Design the outer half of a battery cabinet's front corner post, 44 x 55 mm in section, which carries the door and keeps hose water out (IP55). From the post's outer side (x), the door-seal line (y, backwards) and mid height (z): a perforated inner channel closes the section from x 25, y 12 to y 53.5; corner blocks end it at z ±985, and floor and roof sealing lips meet it at z ±981; door foam needs a narrow edge at x 24.25, y 0; hinge feet 14 wide sit at x 12, y 25, with 5.5 mm screws at z ±268, ±332, ±878 and ±942; side-panel screws enter at y 46, z 0 and ±860. The door weighs about 35 kg, centred 391 mm from its pins, the post bears a quarter of a 460 kg bay, and 200 are needed a year.

One profile has to seal, hang a door and bear load. I laser-cut it from 1.5 mm DC01 steel, fold it, and powder-coat it with the welded frame; 200 x 1.97 m is under 400 m a year, too little for forming rolls.

The front lip stands 25 mm proud and presses its edge into the foam. Beside it lies the recess for the hinges, outside the seal, and a screw fills each of its eight 4.4 mm holes. If only the outer hinges work, the top one pulls 35 x 9.81 x 391 / 1,820 = 74 N.

The outer wall takes the side panel in three more holes. At both ends the lip is cut back 4 mm, so that the floor and roof lips can lie there. About 77 mm² of section remains at that point: 1,130 N / 77 = 15 MPa, even without the inner channel's help.

CAD program (OpenSCAD, mm):

```openscad
// End upright.

$fn = 96;

BAY_W = 800;
BAY_H = 2000;
SHEET = 1.5;  // frame sections and panels
LONG_R = 2;  // inside radius of the long folds in uprights, panels and stiffeners
POST_W = 44;
POST_D = 55;
RAIL_H = 38;
LIP_IN = 19;  // from a member's inner face to its sealing lip
RECESS_Y = 25;
LIP_Z = BAY_H / 2 - RAIL_H + LIP_IN + SHEET / 2;
PILOT = 4.4;
RECESS_HOLE_X = 388;
CORNER_T = 15;
STATIONS = [-910, -300, 300, 910];  // hinges, from mid height
STATION_SCREW = 32;
SIDE_SCREW_Y = 46;
SIDE_LEVELS = [-860, 0, 860];

UPRIGHT_L = BAY_H - 2 * CORNER_T;
LIP_FLAT = RECESS_Y - LONG_R;
STATION_SCREWS = [for (z = STATIONS, s = [-STATION_SCREW, STATION_SCREW]) z + s];

eps = 0.01;

// Quarter bend about c, from angle a to angle b.
function bend(c, r, a, b) =
    let (n = $fn / 4)
    [for (i = [0:n]) let (t = a + (b - a) * i / n) c + r * [cos(t), sin(t)]];

// Sealing lip, recess and outer wall.
module shell_section(width) {
    lip = width - LIP_IN;  // outer face of the lip
    outside = LONG_R + SHEET;
    lip_bend = [lip - outside, LIP_FLAT];
    wall_bend = [outside, RECESS_Y + outside];
    wall_end = POST_D - SHEET;

    polygon(concat(
        [[lip, 0]],
        bend(lip_bend, outside, 0, 90),
        bend(wall_bend, LONG_R, 270, 180),
        [[SHEET, wall_end], [0, wall_end]],
        bend(wall_bend, outside, 180, 270),
        bend(lip_bend, LONG_R, 90, 0),
        [[lip - SHEET, 0]]
    ));
}

// The floor and roof lips lie in these.
module lip_notches() {
    bottom = LIP_Z - SHEET / 2;
    for (end = [0, 1])
        mirror([0, 0, end])
            translate([0, -eps, bottom])
                cube([POST_W, LIP_FLAT + eps, BAY_H / 2 - bottom]);
}

module pilot() {
    translate([0, 0, -eps])
        cylinder(d = PILOT, h = SHEET + 2 * eps);
}

module upright() {
    difference() {
        linear_extrude(height = UPRIGHT_L, center = true)
            shell_section(POST_W);

        lip_notches();

        for (z = STATION_SCREWS)
            translate([BAY_W / 2 - RECESS_HOLE_X, RECESS_Y, z])
                rotate([-90, 0, 0])
                    pilot();

        // for the side panel
        for (z = SIDE_LEVELS)
            translate([0, SIDE_SCREW_Y, z])
                rotate([0, 90, 0])
                    pilot();
    }
}

upright();
```
